The engine of our slope mower stands in a guard at one end of the machine. This part is the guard's end face. It keeps branches and fingers off the hot engine and lets the cooling air out.

Datum: middle of the machine, at the end tube's outer face and top; y inward, z up, in mm.

- Below: a flange at z = 1.5, with M6 threads under it at x = ±114, y = 19.
- Sides: upright sheets whose outer faces start at x = ±150, y = 1 and spread inward at 30 degrees to the direction of travel. Each has a 6.6 mm hole at x = ±159, y = 17.5, z = 23. Above z = 223 their front edges rake back.
- Engine: nearest point at y = 71; it moves up and down by 90 mm.

All screws must go in from outside. 200 a year.

The air has to get out through this face, so most of it is perforated: hexagons 10 mm across at 12.5 mm pitch. That opens (10 / 12.5)² = 64% of the field and leaves 2.5 mm webs, which the laser cuts in 1.52 mm DC01 without a tool.

A sheet so open is limp, and its edges have to make up for it. I fold 32 mm returns along both sides, at the angle of the neighbouring sheets, and a 32 mm foot along the bottom. The returns lie inside the side sheets and carry clinch nuts, so the screws go in from outside. The foot takes the two screws into the frame.

The face is 296 mm wide and rises to z = 223. There a narrower brow leans back 31 mm over the next 57 mm, where the side sheets rake away. It still stays over 35 mm from the engine. Black paint protects it.

CAD program (CadQuery, mm):

```python
"""Guard front."""

import math
import cadquery as cq

SKIN = 1.52
TUBE = 38.1
CLEAR = {3: 3.2, 4: 4.5, 5: 5.5, 6: 6.6, 8: 9, 10: 11, 12: 13}  # ISO 273
CLINCH_HOLE = {4: 5.4, 6: 8.7}
END_Y = 688
UPPER_Z = 387
SILL_Z = UPPER_Z + TUBE / 2
GUARD_FEET = (-114, 114)
GUARD_PLAN = [(150, -687), (273, -470), (243, -195), (140, -75), (140, 68)]
GUARD_KNEE = 629
COARSE = (12.5, 10)
BEND = 2 * SKIN  # outer radius of the bends

A, B = GUARD_PLAN[:2]


def setback(angle):
    """From the sharp corner of a bend to where its curve begins."""
    return BEND * math.tan(math.radians(angle) / 2)


def flange(edge, along, angle, reach, root, tip, corner, holes=(), d=0):
    """A flange bent back from the face. edge: the middle of the sharp corner; root, tip: the flange's widths there and at its end.
    holes: (along the edge, out from it)."""
    base = cq.Workplane(cq.Plane(origin=edge, xDir=along, normal=(0, 1, 0)))
    s = setback(angle)
    near = root + (tip - root) * s / reach
    bend = (
        base.transformed(rotate=(90, 0, 0), offset=(0, -s, 0))
        .moveTo(0, SKIN / 2)
        .rect(near, SKIN)
        .revolve(angle, (0, BEND, 0), (1, BEND, 0))
    )
    outline = (
        cq.Sketch()
        .polygon([(-near / 2, s), (near / 2, s), (tip / 2, reach), (-tip / 2, reach), (-near / 2, s)])
        .vertices(">Y")
        .fillet(corner)
        .reset()
    )
    if holes:
        outline = outline.push(holes).circle(d / 2, mode="s").reset()
    panel = base.transformed(rotate=(angle, 0, 0)).placeSketch(outline).extrude(SKIN)
    return bend.union(panel, clean=False, tol=1e-4)


def make_guard_front():
    wall = math.degrees(math.atan2(B[1] - A[1], B[0] - A[0]))
    slope = math.radians(wall)
    w, y = A[0] - SKIN / math.sin(slope), A[1] + END_Y
    foot, knee = SKIN, GUARD_KNEE - SILL_Z

    # brow, from the knee up to its tip
    rise, back = 686 - GUARD_KNEE, -656 - A[1]
    lean = math.degrees(math.atan2(back, rise))
    brow = flange((0, y, knee), (-1, 0, 0), lean, math.hypot(rise, back), 200, 146, 6)

    # returns, along the guard's walls
    middle = (414 + 620) / 2
    screw = (429 - middle, 19 + SKIN / math.tan(slope))
    side = flange((w, y, middle - SILL_Z), (0, 0, 1), wall, 32, 206, 206, 3, [screw], CLINCH_HOLE[6])

    feet = [(x, TUBE / 2 - y) for x in GUARD_FEET]
    sole = flange((0, y, foot), (1, 0, 0), 90, 32, 260, 260, 3, feet, CLEAR[6])

    # face, with hexagons in staggered rows
    pitch, flats = COARSE
    row = pitch * math.sqrt(3) / 2
    centres = [
        (421 - SILL_Z + row * (j + 0.5), -134.4 + pitch * (i + j % 2 / 2 + 0.25))
        for j in range(18)
        for i in range(22 - j % 2)
    ]
    low, high = foot + setback(90), knee - setback(lean)
    face = (
        cq.Workplane("ZX", origin=(0, y, 0))
        .moveTo((low + high) / 2, 0)
        .rect(high - low, 2 * (w - setback(wall)))
        .pushPoints(centres)
        .polygon(6, 2 * flats / math.sqrt(3))
        .extrude(SKIN)
    )

    for part in (brow, side, side.mirror("YZ"), sole):
        face = face.union(part, clean=False, tol=1e-4)
    return face


result = make_guard_front()
```
